A camera hangs from a horizontal aluminium tube, 48 mm in diameter, that turns to tilt it. The carrier under the tube is 26 mm wide and has an M4 thread, 9 mm deep, 29.5 mm to each side of the tube's axis; its top faces lie 0.5 mm below that axis. This part closes round the top of the tube and clamps the carrier at any angle the fitter chooses. It must not slip at 2.5 N m, the torque at which the drive's clutch gives way. It works in sea water, at 100 a year.

Friction alone holds the angle, so the cap must pull down on the tube before its ears meet the carrier. Its own ears stop 0.5 above the axis, which leaves a gap of 1 mm between the halves.

Even 500 N from each screw gives about 0.15 x 2 x 1,000 x 0.024 = 7 N m, nearly three times the slipping torque.

I mill the profile on its side from 6061, 26 wide to match the carrier, and hard anodise it. The seat has the tube's radius of 24. The wall is 6 mm over the top and about 8 at the sloping shoulders, which lead the screws' pull round the tube; beside the screw heads it narrows to about 3.

The M4 heads sit in 8 mm counterbores on ears 7.5 thick. An M4 x 16 screw crosses ear and gap and still has 7.5 mm of thread. The sunk heads leave nothing for cables to catch on as the camera tilts.

CAD program (build123d, mm):

```python
"""Saddle cap."""

from collections import namedtuple
from build123d import *

DOWN = (0, 0, -1)
SIDES = (1, -1)
CLEARANCE = {3: 3.4, 4: 4.5, 5: 5.5, 6: 6.6, 8: 9}
COUNTERBORE = {3: 6, 4: 8, 6: 11}
DRILL_POINT = 0.182  # length of a 140 degree point over its diameter
Holes = namedtuple("Holes", "spots way d depth through tap thread sink bore ream", defaults=(True, 0, 0, 0, None, False))


def counterbored(m, spots, way, depth, floor):
    return Holes(spots, way, CLEARANCE[m], depth, bore=(COUNTERBORE[m], depth - floor))


def both_ends(half):
    """An upright outline from its right half."""
    return [*half, *((-p[0], *p[1:]) for p in reversed(half))]


TILT_R = 24
SADDLE_W = 26
SADDLE_HALF = 35
SADDLE_SCREW_X = 29.5
SADDLE_EAR = 8
CLAMP_GAP = 0.5
SADDLE_CAP = both_ends([(SADDLE_HALF, CLAMP_GAP), (SADDLE_HALF, 13, 3), (14, 30, 20)])
SADDLE_CAP_HOLES = [counterbored(4, [(k * SADDLE_SCREW_X, 0, 21) for k in SIDES], DOWN, 21 - CLAMP_GAP, SADDLE_EAR - CLAMP_GAP)]


def outline(points, plane=Plane.XY):
    """A closed sketch through (u, v) or (u, v, corner radius)."""
    if sum(a[0] * b[1] - a[1] * b[0] for a, b in zip(points, [*points[1:], points[0]])) < 0:
        points = points[::-1]
    with BuildSketch(plane) as sketch:
        Polygon(*(p[:2] for p in points), align=None)
        for u, v, radius in (p for p in points if len(p) == 3 and p[2]):
            fillet(sketch.vertices().sort_by_distance((u, v, 0))[0], radius)
    return sketch.sketch


def turn(profile, mode=Mode.ADD):
    """Revolves (radius, z) about z."""
    revolve(outline(profile, Plane.XZ), Axis.Z, mode=mode)


def drill(table):
    """Cuts each set of holes, with its countersink or counterbore, its thread at the major diameter, and its point."""
    for holes in table:
        r = (holes.tap or holes.d) / 2
        wall = [(r, 0)]
        if holes.sink:
            wall = [(holes.sink / 2, 0), (r, holes.sink / 2 - r)]
        if holes.bore:
            wall = [(holes.bore[0] / 2, 0), (holes.bore[0] / 2, holes.bore[1]), (r, holes.bore[1])]
        if holes.tap and not holes.through:
            wall += [(r, holes.thread), (holes.d / 2, holes.thread)]
        wall += [(wall[-1][0], holes.depth), (0, holes.depth + (0 if holes.through else DRILL_POINT * holes.d))]
        with BuildPart(mode=Mode.PRIVATE) as cutter:
            turn([(0, 0), *wall])
        with Locations(*(Plane(spot, z_dir=holes.way) for spot in holes.spots)):
            add(cutter.part, mode=Mode.SUBTRACT)


def saddled(points, radius, plane, windows=()):
    """An outline with a round seat about the origin."""
    with BuildSketch(plane) as section:
        add(outline(points))
        Circle(radius, mode=Mode.SUBTRACT)
        for u, v, d in windows:
            with Locations((u, v), (-u, v)):
                Circle(d / 2, mode=Mode.SUBTRACT)
    return section.sketch


with BuildPart() as part:
    extrude(saddled(SADDLE_CAP, TILT_R, Plane.XZ), SADDLE_W / 2, both=True)
    drill(SADDLE_CAP_HOLES)

result = part.part
```
